Design the arm by which a user tilts a machine table, turning a shaft that needs about 7.4 N m with no more than 100 N at the hand. The shaft end is 14.97 mm in diameter and 19.5 mm long from its shoulder, with a 5 x 5 x 16 mm parallel key and an M6 end screw with a 25 mm washer, and the turning handle has an M12 stud that enters the arm by 14 mm. The shaft lies 225 mm above the machine's table, which the hand must clear, a careless user may pull with 200 N, coolant splashes the arm, and 30 a year are wanted.

At 100 N the torque needs an arm of at least 74 mm. I choose 110 mm, which brings the force down to about 67 N and still keeps the handle's centre 115 mm above the machine's table at its lowest.

The arm is flat, so it is laser-cut from 20 mm S355 plate. The thickness comes from the joints, not from bending: 200 N gives about 14 MPa where the 20 mm wide arm meets the hub. With 20 mm the hub covers the whole key and stands half a millimetre proud of the shaft, so the end screw's washer clamps the arm and not the shaft. Ordinary 20 mm plate may be 0.6 mm thin, which would use up that half millimetre, so the plate must measure at least 19.8 mm before it is cut. The key carries 22 N m at about 133 MPa.

The hub is 38 mm across, which leaves 9 mm of steel outside the keyway, and the handle's end is 30 mm. The bore is reamed and the keyway broached after cutting, because a laser edge is no fit. The M12 thread goes right through. Coolant would rust bare S355, so the finished arm is blackened and oiled.

The part in build123d (millimetres):

```python
"""Tilt crank."""

from build123d import *

PITCH = {4: 0.7, 6: 1, 8: 1.25, 10: 1.5, 12: 1.75, 16: 2}
KEYS = {15: (5, 5, 16, 3, 2.3), 16: (5, 5, 16, 3, 2.3), 20: (6, 6, 25, 3.5, 2.8), 48: (14, 9, 80, 5.5, 3.8), 55: (16, 10, 45, 6, 4.3)}
PIN_M = 12
CRANK_T = 20
CRANK_R = 110
CRANK_BORE = 15
HIGH = (Align.CENTER, Align.CENTER, Align.MAX)


def tapped(size, length, **more):
    pitch = more.get("pitch", PITCH[size])
    return dict(d=round(size - pitch + 0.01, 1), depth=length + 3 * pitch, tap=size, tap_depth=length) | more


CRANK_HOLES = [([Pos(0, 0, CRANK_T)], dict(d=CRANK_BORE, depth=CRANK_T, ream=True)), ([Pos(-CRANK_R, 0, CRANK_T)], tapped(PIN_M, CRANK_T))]


def hole(d, depth, tap=0, tap_depth=0, counterbore=(), countersink=0, **_):
    with BuildPart() as drilled:
        with Locations((0, 0, 1)):
            for size, deep in [(d, depth), *[(tap, tap_depth)] * bool(tap), *[counterbore] * bool(counterbore)]:
                Cylinder(size / 2, deep + 1, align=HIGH)
        if countersink:
            Cone(0, countersink / 2, countersink / 2, align=HIGH)
    return drilled.part


def holes(table):
    return [place * shape for places, size in table for shape in [hole(**size)] for place in places]


def keyway(shaft):
    with BuildPart() as way:
        Box(shaft / 2 + KEYS[shaft][4], KEYS[shaft][0], 1000, align=(Align.MIN, Align.CENTER, Align.CENTER))
    return way.part


with BuildPart() as crank:
    with BuildSketch():
        Circle(19)
        with Locations((-CRANK_R, 0)):
            Circle(15)
        with Locations((-CRANK_R / 2, 0)):
            Rectangle(CRANK_R, 20)
    extrude(amount=CRANK_T)
    fillet(crank.edges().filter_by(Axis.Z).filter_by_position(Axis.X, -CRANK_R, 0), 20)
    add(keyway(CRANK_BORE), mode=Mode.SUBTRACT)
    add(holes(CRANK_HOLES), mode=Mode.SUBTRACT)

result = crank.part
```
